This is the turning body of a conveyor pulley with a motor sealed inside: it drives a 500 mm belt on a nominal 320 mm diameter, must draw it back when it wanders up to 35 mm either way, and holds warm oil in, outdoors. Measured from mid-length, an iron end shield bears on each end at 293 mm, enters with a 306.09 mm spigot to 265 mm and a looser land to 252 mm, carries an O-ring 307.9 mm across, and is locked at 281 mm by four M6 countersunk screws with 11 mm heads and four 6 mm pins, alternating every 45°, the two ends' patterns being 28° apart; two mild steel oil vanes are welded inside at mid-length. The belt's summed tension reaches 11,500 N, one shield brings 383 N m, or 843 N m at a start, in either direction, and 1,500 bodies are needed a year.

To draw the belt back, the face tapers from 320 mm to 317 mm over about 200 mm at each end. It is turned from seamless S235 tube, 324 x 11 mm, which welds readily to the vanes. Only the shields need an accurate bore, so the tube stays as rolled at 302 mm between two 306 mm seats. These are bored after the vanes are welded in, which removes the distortion there.

The shields are 0.09 mm tight. Each mouth opens to 311 mm, wider than the O-ring, and a ramp of about 20° squeezes the ring in. The ring then slides over the lock holes, so their inner edges are broken by 0.5 mm.

If the press fit slipped at a start, the pins would share 843 / 0.153 = 5.5 kN, or 1.4 kN each. A wandering belt reaches 285 mm, over the screws at 281 mm, so the countersinks set their heads 0.25 mm below the face.

The part in CadQuery (millimetres):

```python
"""Shell."""

import math
import cadquery as cq

gear_shield_turn = 9
far_lock_turn = 84
edge_break = 0.3
drum_d, drum_end_d, face_length = 320, 317, 600
crown_length = 200  # each end tapers, to centre the belt
tube_d, tube_wall, shell_seat_d, shell_seat_length = 324, 11, 306, 44
shell_mouth_d, shell_lead = 311, 7  # a ramp of 20 degrees that opens wider than the O-ring
shell_bore = tube_d - 2 * tube_wall  # between the seats the tube stays as rolled
lip_thickness = 7
lock_count, lock_depth, lock_start = 4, 19, 47  # radial screws, with a spring pin midway between each two
lock_screw_d = 6
lock_head_d = 11
lock_head_rim = 0.25
lock_sink = 0.25
lock_pin_d = 6
lock_hole_chamfer = 0.5  # inside the shell, where the O-ring slides over the holes
shell_length = face_length - 2 * lip_thickness
clearance = {3: 3.4, 4: 4.5, 5: 5.5, 6: 6.6, 10: 11}
face_z = face_length / 2


def polar(radius, degrees, z=0):
    return cq.Vector(radius * math.cos(math.radians(degrees)), radius * math.sin(math.radians(degrees)), z)


def spaced(count, start=0):
    return [start + 360 * k / count for k in range(count)]


def radial(radius, degrees, z=0):
    """A place on a cylinder, with z pointing outward and x along the drum."""
    return cq.Location(cq.Plane(origin=polar(radius, degrees, z), xDir=(0, 0, 1), normal=polar(1, degrees)))


def half_section(*corners):
    """Half the section of a round piece, through corners (r, z)."""
    return cq.Workplane("XZ").polyline(corners).close()


def countersink(radius, sink_radius, depth):
    """A cutter for a 90 degree countersunk hole down from the origin, clear above it."""
    return half_section(
        (0, depth),
        (sink_radius, depth),
        (sink_radius, 0),
        (radius, radius - sink_radius),
        (radius, -depth),
        (0, -depth),
    ).revolve(360, (0, 0), (0, 1)).val()


def shell_radius(z):
    return drum_d / 2 - (drum_d - drum_end_d) / 2 * max(0, abs(z) - shell_length / 2 + crown_length) / crown_length


lock_z = face_z - lock_depth
lock_radius, lock_sink_d = shell_radius(lock_z), lock_head_d + 2 * (lock_head_rim + lock_sink)
lock_screws = [
    radial(lock_radius, angle, z)
    for z, start in ((lock_z, gear_shield_turn + lock_start), (-lock_z, far_lock_turn))
    for angle in spaced(lock_count, start)
]
lock_pins = [cq.Location((0, 0, 0), (0, 0, 1), 180 / lock_count) * place for place in lock_screws]
lock_mouths = {
    d: [place * cq.Location((0, 0, shell_seat_d / 2 - lock_radius), (1, 0, 0), 180) for place in places]
    for d, places in ((clearance[lock_screw_d], lock_screws), (lock_pin_d, lock_pins))
}

end, seat, bore = shell_length / 2, shell_seat_d / 2, shell_bore / 2
half = [
    (drum_d / 2, end - crown_length),
    (drum_end_d / 2, end - 0.5),
    (drum_end_d / 2 - 0.5, end),
    (shell_mouth_d / 2, end),
    (seat, end - shell_lead),
    (seat, end - shell_seat_length),
    (bore, end - shell_seat_length - 2),
]
shell = half_section(*half, *[(r, -z) for r, z in reversed(half)]).revolve(360, (0, 0), (0, 1))

screw_hole = countersink(clearance[lock_screw_d] / 2, lock_sink_d / 2, 10)
for place in lock_screws:
    shell = shell.cut(cq.Workplane(obj=screw_hole.moved(place)))

pin_hole = countersink(lock_pin_d / 2, lock_pin_d / 2 + edge_break, 10)
for place in lock_pins:
    shell = shell.cut(cq.Workplane(obj=pin_hole.moved(place)))

for d, places in lock_mouths.items():
    mouth = countersink(d / 2, d / 2 + lock_hole_chamfer, 2 * lock_hole_chamfer)
    for place in places:
        shell = shell.cut(cq.Workplane(obj=mouth.moved(place)))

result = shell
```
